Lower housing of a greased gear drive that turns a cleaning disc. Datum: output shaft axis, z up from the glass, mm.

- Stands on a deck at z=29 and seals in its Ø20.2 hole, which has a recess Ø22.4, 1.9 deep, for an O-ring 20x1.5.
- Shaft bearing 16x5, underside z=24, radial load 105 N.
- Gear pins Ø3x20 at (-19.6,0) and (-23.7,19.2), from z=29.9. Each lower end carries up to 120 N.
- Gears start at z=33; tip radius 15.3 on the shaft and first pin, 12 on the second.
- Motor Ø27.7, axis along x at y=33.5, z=43.5. Its 1.5 plate, 28x17 with ears 34x11 overall, lies against the motor's face at x=-8.3, on the -x side. Worm bearing 7x3 from x=-35.2 to -38.2, thrust 29 N.
- A lid closes it at z=43.5.
- Deck screws, 2.9 mm: (7.2,-19.6), (-28,-19.6), (-29,46.6).
- A fan occupies x below -39.5 for y within ±23.
- 120,000 a year.

Bearings, pins and motor must keep their places under load and in grease, so the case is PA6 with 30% glass, injection moulded. The joint lies on the motor's axis. The motor plate then drops into two grooves and the worm's bearing into a half-round pocket, with no screws of their own.

Walls and floor are 2 mm, thicker round the screws and the motor's grooves. A few places are thinner. The lip between the gear room and the worm's bearing is 1 mm, and the ledge under the shaft bearing 1.5 mm. The web between the gear room and the groove nearer the shaft is 1.2 mm. With a straight wall at y=15.8 it would be 0.5 mm, which glass-filled nylon may not fill. So the room's wall there comes in 0.7 mm, to y=15.1 from x=-11.2 to -7, down to the floor. The gears clear it by over 1 mm. The groove runs on into the lid, beside the same wall, so the lid's designer is asked to bring that wall in by the same 0.7 mm, up to the lid's roof. A round nose, 20 mm across, goes through the deck and holds the shaft bearing low down. It leaves a 1.2 mm gap for the O-ring's 1.5 mm cord, a squeeze of 20%. The bearing's bore is 0.1 mm oversize, with eight ribs that the ring crushes as it goes in. This takes up moulding tolerance.

The pins press into bosses with 0.025 mm interference. Over the 2.3 mm that bears fully, 120 / (3 x 2.3) = 17 MPa. The room clears the 15.3 mm gears by about 0.4 mm or more. Lugs at the edge take the deck screws and two lid screws.

The model, in FreeCAD:

```python
"""Gear case."""

import math

import FreeCAD as App
import Part
from FreeCAD import Vector

WALL = 2.0
BORE_DRAFT = 0.6
LEAD_IN = 0.4
PRESS = 0.025  # interference of a trapped pin in a moulding
CRUSH, CRUSH_RIBS = 0.1, 8  # ribs that grip a bearing in its moulded seat
PILOT_D = 2.3
CLEAR_D = 3.3
DECK_Z = 27.0  # underside of the deck
DECK_TOP = DECK_Z + WALL
MODULE = 0.8
PINION_TEETH, GEAR_TEETH, WORM_WHEEL_TEETH, WORM_STARTS = 12, 37, 27, 2
WORM_PITCH_D = 6.4
WORM_HELIX = math.degrees(math.asin(WORM_STARTS * MODULE / WORM_PITCH_D))
WORM_MODULE = MODULE / math.cos(math.radians(WORM_HELIX))  # along the worm
WORM_WHEEL_R = WORM_MODULE * WORM_WHEEL_TEETH / 2
CENTRES = MODULE * (PINION_TEETH + GEAR_TEETH) / 2
TRAIN_ANGLE = 102
IDLER_AT = (-CENTRES, 0)
WORM_WHEEL_AT = (-CENTRES + CENTRES * math.cos(math.radians(TRAIN_ANGLE)), CENTRES * math.sin(math.radians(TRAIN_ANGLE)))
MOTOR_X, MOTOR_Z = -8.3, 43.5  # the case parts on the motor's axis
MOTOR_Y = WORM_WHEEL_AT[1] + WORM_WHEEL_R + WORM_PITCH_D / 2
PLATE_T, PLATE_W, PLATE_H, PLATE_EAR_W, PLATE_EAR_H = 1.5, 28.0, 17.0, 34.0, 11.0
WORM_GAP = 5.3
WORM_SHOULDER = 21.6
WORM_BEARING, WORM_BEARING_X = (3, 4.3, 7, 3), MOTOR_X - WORM_GAP - WORM_SHOULDER  # 683: it takes the thrust both ways
POCKET_W, POCKET_LIP, POCKET_BACK, POCKET_EYE = 10.4, 1.2, 1.7, 5.8
CASE_R, CASE_BACK_X = 15.8, -36.4
WEB_PAD_L, WEB_PAD_T = 4.2, 0.7  # the room's wall comes in here, for a web of 1.2 beside the plate's groove
CASE_MOUNTS = [(7.2, -19.6), (-28, -19.6), (-29, 46.6)]
CASE_SCREWS = [(14.8, 14.8), (-10.4, -20.9)]
EAR_D = 7.2
GEAR_Z = 33.0
PIN_D = 3.0
PIN_Z = 29.9
LOWER_BEARING, LOWER_BEARING_Z = (8, 10.6, 16, 5), 24.0  # 688: bore, inner ring, outside, width
NOSE_D, NOSE_Z = 20.0, 22.5


def slope(angle):
    return math.tan(math.radians(angle))


def turned(profile, at=(0, 0)):
    """A solid of revolution about an upright axis, from (radius, z) points."""
    points = [Vector(r, 0, z) for r, z in profile]
    section = Part.Face(Part.makePolygon(points + points[:1]))
    return section.revolve(Vector(0, 0, 0), Vector(0, 0, 1), 360).translated(Vector(at[0], at[1], 0))


def post(at, d, root, tip, draft=BORE_DRAFT):
    """A boss or core pin of diameter d at its root, narrowing to its tip."""
    return turned([(0, root), (d / 2, root), (d / 2 - abs(tip - root) * slope(draft), tip), (0, tip)], at)


def bore(at, d, mouth, end, draft=BORE_DRAFT):
    """A hole with a lead-in at its mouth."""
    step = math.copysign(LEAD_IN, end - mouth)
    return turned([(0, mouth), (d / 2 + LEAD_IN, mouth), (d / 2, mouth + step), (d / 2 - abs(end - mouth) * slope(draft), end), (0, end)], at)


def bearing_seat(d, mouth, floor):
    """A bore a little over the ring's size, with ribs that the ring crushes."""
    way, r = math.copysign(1, mouth - floor), 0.5
    seat = bore((0, 0), d + CRUSH, mouth, floor, 0)
    rib = turned([(0, floor), (r, floor), (r, mouth - 1.2 * way), (r - 0.2, mouth - 0.5 * way), (0, mouth - 0.5 * way)], ((d - CRUSH) / 2 + r, 0))
    for i in range(CRUSH_RIBS):
        seat = seat.cut(rib.rotated(Vector(0, 0, 0), Vector(0, 0, 1), (180 + 360 * i) / CRUSH_RIBS))
    return seat


def drafted(outline, sizes, root, tip, draft=BORE_DRAFT):
    """The outline raised or sunk from root to tip, narrowing as it goes."""
    start = outline(0, *sizes).translated(Vector(0, 0, root))
    end = outline(abs(tip - root) * slope(draft), *sizes).translated(Vector(0, 0, tip))
    return Part.makeLoft([start, end], True, True)


def oblong(inset, length, width, at):
    x, y = length / 2 - inset, width / 2 - inset
    corners = [(-x, -y), (x, -y), (x, y), (-x, y), (-x, -y)]
    return Part.makePolygon([Vector(at[0] + dx, at[1] + dy, 0) for dx, dy in corners])


def strip(a, b, width):
    """A bar with round ends from a to b."""
    along = (b - a).normalize() * (width / 2)
    side = Vector(-along.y, along.x, 0)
    return Part.Wire([
        Part.LineSegment(a - side, b - side).toShape(),
        Part.Arc(b - side, b + along, b + side).toShape(),
        Part.LineSegment(b + side, a + side).toShape(),
        Part.Arc(a + side, a - along, a - side).toShape(),
    ])


def case_ear(inset, x, y):
    """The lug round a screw, from the nearest wall."""
    at = Vector(x, y, 0)
    if y < MOTOR_Y:
        wall = Vector(max(CASE_BACK_X + CASE_R, min(0, x)), 0, 0)
    else:
        wall = Vector(x, MOTOR_Y, 0)
    root = at + (wall - at).normalize() * 4
    return strip(at, root, EAR_D - 2 * inset)


def case_plan(inset, grow):
    """The gear room in plan, grown by the wall."""
    r, face = CASE_R + grow - inset, MOTOR_X + (2 if grow else -PLATE_T - 1.4)
    wide, narrow = MOTOR_Y + PLATE_EAR_W / 2 + (grow or -2.7), MOTOR_Y + 8 + grow
    centre = CASE_BACK_X + CASE_R
    back = centre - r
    # the sloping wall between the wide and the narrow part
    rise = wide - narrow
    shift = inset * (math.hypot(5, rise) - 5) / rise

    points = [(0, r)]
    if grow:
        points.append((face - inset, r))
    else:
        pad_x = face + WEB_PAD_L + inset
        points += [(pad_x, r), (pad_x, r - WEB_PAD_T), (face - inset, r - WEB_PAD_T)]
    points += [
        (face - inset, wide - inset),
        (MOTOR_X - 5 - grow / 2 + shift, wide - inset),
        (MOTOR_X - 10 - grow / 2 + shift, narrow - inset),
        (back, narrow - inset),
        (back, 0),
    ]
    k = r * math.sqrt(0.5)
    edges = [
        Part.Arc(Vector(back, 0, 0), Vector(centre - k, -k, 0), Vector(centre, -r, 0)).toShape(),
        Part.LineSegment(Vector(centre, -r, 0), Vector(0, -r, 0)).toShape(),
        Part.Arc(Vector(0, -r, 0), Vector(r, 0, 0), Vector(0, r, 0)).toShape(),
    ]
    return Part.Wire(edges + Part.makePolygon([Vector(x, y, 0) for x, y in points]).Edges)


def motor_way():
    """What the plate, the motor and the worm's bearing take out of the case."""
    front, room = MOTOR_X - PLATE_T, 0.1
    way = [
        drafted(oblong, (PLATE_T + 0.35, PLATE_EAR_W + 0.5, (MOTOR_X - PLATE_T / 2, MOTOR_Y)), MOTOR_Z, MOTOR_Z - PLATE_EAR_H / 2),
        drafted(oblong, (10, PLATE_W + 1.4, (front - 0.2 + 5, MOTOR_Y)), MOTOR_Z, MOTOR_Z - PLATE_H / 2 - room),
        drafted(oblong, (10, PLATE_W + 1.3, (MOTOR_X - 0.2 + 5, MOTOR_Y)), MOTOR_Z, DECK_TOP - 1),
        drafted(oblong, (6, PLATE_W + 1.2, (front - 1, MOTOR_Y)), MOTOR_Z, MOTOR_Z - PLATE_H / 2 - room),
    ]
    r, width, eye = WORM_BEARING[2] / 2, WORM_BEARING[3] + 0.05, POCKET_EYE / 2
    way.append(along_worm([(0, -POCKET_LIP - 0.5), (eye, -POCKET_LIP - 0.5), (eye, -0.05), (r, -0.05), (r, width), (eye, width), (eye, width + 0.4), (0, width + 0.4)]))
    return way


def along_worm(profile):
    """The lower half of a solid of revolution about the worm's axis, from (radius, distance back) points."""
    points = [Vector(WORM_BEARING_X - z, MOTOR_Y + r, MOTOR_Z) for r, z in profile]
    section = Part.Face(Part.makePolygon(points + points[:1]))
    return section.revolve(Vector(WORM_BEARING_X, MOTOR_Y, MOTOR_Z), Vector(-1, 0, 0), 180)


def worm_pocket(floor):
    """One half of the boss round the worm's bearing: a rib inside, down to the floor, and a half round outside."""
    front, back, depth = WORM_BEARING_X + POCKET_LIP, CASE_BACK_X - WALL / 2, WORM_BEARING[3] + POCKET_BACK
    boss = along_worm([(0, WORM_BEARING_X - back), (POCKET_W / 2, WORM_BEARING_X - back), (POCKET_W / 2, depth - 0.6), (POCKET_W / 2 - 0.6, depth), (0, depth)])
    rib = drafted(oblong, (front - back, POCKET_W, ((front + back) / 2, MOTOR_Y)), floor, MOTOR_Z)
    return [boss, rib]


floor = DECK_TOP + WALL
pins = (IDLER_AT, WORM_WHEEL_AT)

case = drafted(case_plan, (WALL,), MOTOR_Z, DECK_TOP)
case = case.multiFuse([drafted(case_ear, at, MOTOR_Z, DECK_TOP) for at in CASE_MOUNTS + CASE_SCREWS]).removeSplitter()
case = case.cut(drafted(case_plan, (0,), MOTOR_Z, floor))
case = case.multiFuse(worm_pocket(floor)).removeSplitter()
for tool in motor_way():
    case = case.cut(tool)

nose = turned([(0, NOSE_Z), (NOSE_D / 2 - 0.6, NOSE_Z), (NOSE_D / 2 - 0.06, NOSE_Z + 1), (NOSE_D / 2, DECK_TOP), (0, DECK_TOP)])
case = case.multiFuse([nose] + [post(at, 7, floor, GEAR_Z - 0.1, 0) for at in pins]).removeSplitter()

holes = [bearing_seat(LOWER_BEARING[2], floor, LOWER_BEARING_Z), post((0, 0), LOWER_BEARING[2] - 2.5, NOSE_Z, LOWER_BEARING_Z, 0)]
holes += [bore(at, PIN_D - PRESS, GEAR_Z - 0.1, PIN_Z, 0) for at in pins]
holes += [post(at, CLEAR_D + 0.2, MOTOR_Z, DECK_TOP) for at in CASE_MOUNTS]
holes += [bore(at, PILOT_D + 0.2, MOTOR_Z, floor) for at in CASE_SCREWS]
for hole in holes:
    case = case.cut(hole)

result = case.removeSplitter()
Part.show(result)
```
